- Base of a small cage that carries a drone's range sensor ahead of its parcel.
- Datum: sensor axis, upright, and the plane on which the cage's posts stand.
- Sensor: 24 mm in diameter, its base 2 mm below the datum plane. A lens 14 mm in diameter sticks out 3 mm further and looks straight down.
- Three M3 posts stand on a 17 mm radius at 60, 180 and 300 degrees, and carry a cap.
- Bracket: its face is 31 mm behind the axis, with a slot 20.4 mm wide, 6.4 mm high and 14.2 mm deep, whose top is 0.4 mm above the datum plane. A 3.4 mm hole crosses the slot 38 mm behind the axis.
- Load: the cage weighs about 70 g and sees 14 g on landing.
- Yearly need: 20, for dry weather.

A disc for the sensor and a tongue for the bracket make one small piece with holes from two sides. For 20 a year it is sintered in PA12, with no tool.

The disc is 52 mm in diameter and 10 mm thick. A recess of 24.4 mm, 2 mm deep, centres the sensor, and an 18 mm hole through the middle clears the lens and its beam. The three post screws come from below in 6.2 mm counterbores, which leave 4 mm under their heads and keep them inside the disc. The lower edge is rounded by 3 mm.

The tongue is 20 x 6 mm, which leaves 0.4 mm of play in the slot, and a 3.4 mm hole takes the screw that crosses it. On landing the cage pulls with about 10 N, 31 mm from the bracket: 310 / 120 = 2.6 MPa in the tongue.

The part in FreeCAD (millimetres):

```python
"""Laser foot."""

import math

import FreeCAD as App
import Part
from FreeCAD import Vector


def sin(angle):
    return math.sin(math.radians(angle))


def cos(angle):
    return math.cos(math.radians(angle))


def polar(radius, angle, across=0):
    return radius * cos(angle) - across * sin(angle), radius * sin(angle) + across * cos(angle)


M3_CLEAR = 3.4
LASER_X = 335
LASER_D = 24
LASER_RECESS = 2
LASER_POST_R = 17
LASER_FOOT = (52, 10)
LASER_SCREW_GRIP = 4
TANG = (20, 6)
TANG_X = 297
LASER_POSTS = [polar(LASER_POST_R, a) for a in (60, 180, 300)]


def laser_disc(d, t, edge):
    """Its face toward the sensor lies on z = 0, and the disc below."""
    disc = Part.makeCylinder(d / 2, t, Vector(0, 0, -t))
    bottom = [e for e in disc.Edges if e.CenterOfMass.z < -t + 0.01]
    disc = disc.makeFillet(edge, bottom)
    cuts = [Part.makeCylinder(LASER_D / 2 + 0.2, LASER_RECESS, Vector(0, 0, -LASER_RECESS))]
    for x, y in LASER_POSTS:
        cuts.append(Part.makeCylinder(M3_CLEAR / 2, t + 2, Vector(x, y, -t - 1)))
        cuts.append(Part.makeCylinder(3.1, t, Vector(x, y, -LASER_SCREW_GRIP - t)))
    for c in cuts:
        disc = disc.cut(c)
    return disc


def make_laser_foot():
    t = LASER_FOOT[1]
    width, thickness = TANG
    foot = laser_disc(*LASER_FOOT, 3)
    tang = Part.makeBox(22, width, thickness,
                        Vector(TANG_X - LASER_X + 4 - 22 / 2, -width / 2, -thickness))
    foot = foot.fuse(tang).removeSplitter()
    foot = foot.cut(Part.makeCylinder(9, t + 2, Vector(0, 0, -t - 1)))  # the downward beam
    foot = foot.cut(Part.makeCylinder(M3_CLEAR / 2, t + 2, Vector(TANG_X - LASER_X, 0, -t - 1)))
    return foot


result = make_laser_foot()
Part.show(result)
```
